A light beam watches the gap between a conveyor deck and a lift, and each of its two photo sensors needs a holder, so that's 400 a year. Heights are from the deck's underside, widths from its centre line. The holder mounts on the lift side of a 3 mm steel bracket with two M4 clearance holes, 243 and 254 out at height 55. The sensor weighs 20 g and has two M3 holes 25.4 apart, one above the other, centred 219 out at height 165. On one side of the deck it sits on the holder's lift face, on the other side on its deck face. The lift platform runs up and down with its sides at 210. Allow for a 20 N knock at the top.

The sensor sits 110 mm above the bracket's holes and 24 to 35 mm further in, which makes an L. I laser-cut it flat from 5 mm 6061, tap it and anodise it. It needs no bend.

The upright limb is 12 mm wide, from 213 to 225 out, so it clears the platform by 3 mm as long as it stands upright. The M4 screws are only 11 mm apart and have 0.25 mm of play all round in the bracket's 4.5 mm holes. The top, 129 mm above them, can therefore lean in by 0.5 / 11 × 129 = 5.9 mm, into the platform's way. Hold the limb upright with a square while the screws are tightened, and check the gap to the platform before the lift first runs. It rises to 184, enough to back the upper M3 hole. A 20 N knock at the top, 120 mm above the foot, gives 20 × 120 / (12 × 5²/6) = 48 MPa, far below yield.

All four holes are tapped through. The M4 screws come through the bracket, and the sensor can go on either face. One flat piece, turned over, therefore serves both sides of the deck. The 5 mm thickness gives the M4 threads 1.25 diameters.

The part in CadQuery (millimetres):

```python
"""Gap sensor arm."""

import cadquery as cq

EYE_PITCH = 25.4
GAP_SCREW_Y, GAP_SCREW_Z, GAP_EYE_Y, GAP_EYE_Z, GAP_ARM_T = (243, 254), 55, 219, 165, 5

near, far, top = GAP_EYE_Y - 6, GAP_EYE_Y + 6, GAP_EYE_Z + 19

result = (
    cq.Workplane("YZ")
    .workplane(offset=-GAP_ARM_T / 2)
    .polyline([
        (near, GAP_SCREW_Z - 9),
        (GAP_SCREW_Y[1] + 7, GAP_SCREW_Z - 9),
        (GAP_SCREW_Y[1] + 7, GAP_SCREW_Z + 9),
        (far, GAP_SCREW_Z + 9),
        (far, top),
        (near, top),
    ])
    .close()
    .extrude(GAP_ARM_T)
    .edges("|X")
    .fillet(2)
    .faces(">X")
    .workplane(origin=(0, 0, 0))
    .pushPoints([(y, GAP_SCREW_Z) for y in GAP_SCREW_Y])
    .hole(4)
    .faces(">X")
    .workplane(origin=(0, 0, 0))
    .pushPoints([(GAP_EYE_Y, GAP_EYE_Z + s * EYE_PITCH / 2) for s in (-1, 1)])
    .hole(3)
)
```
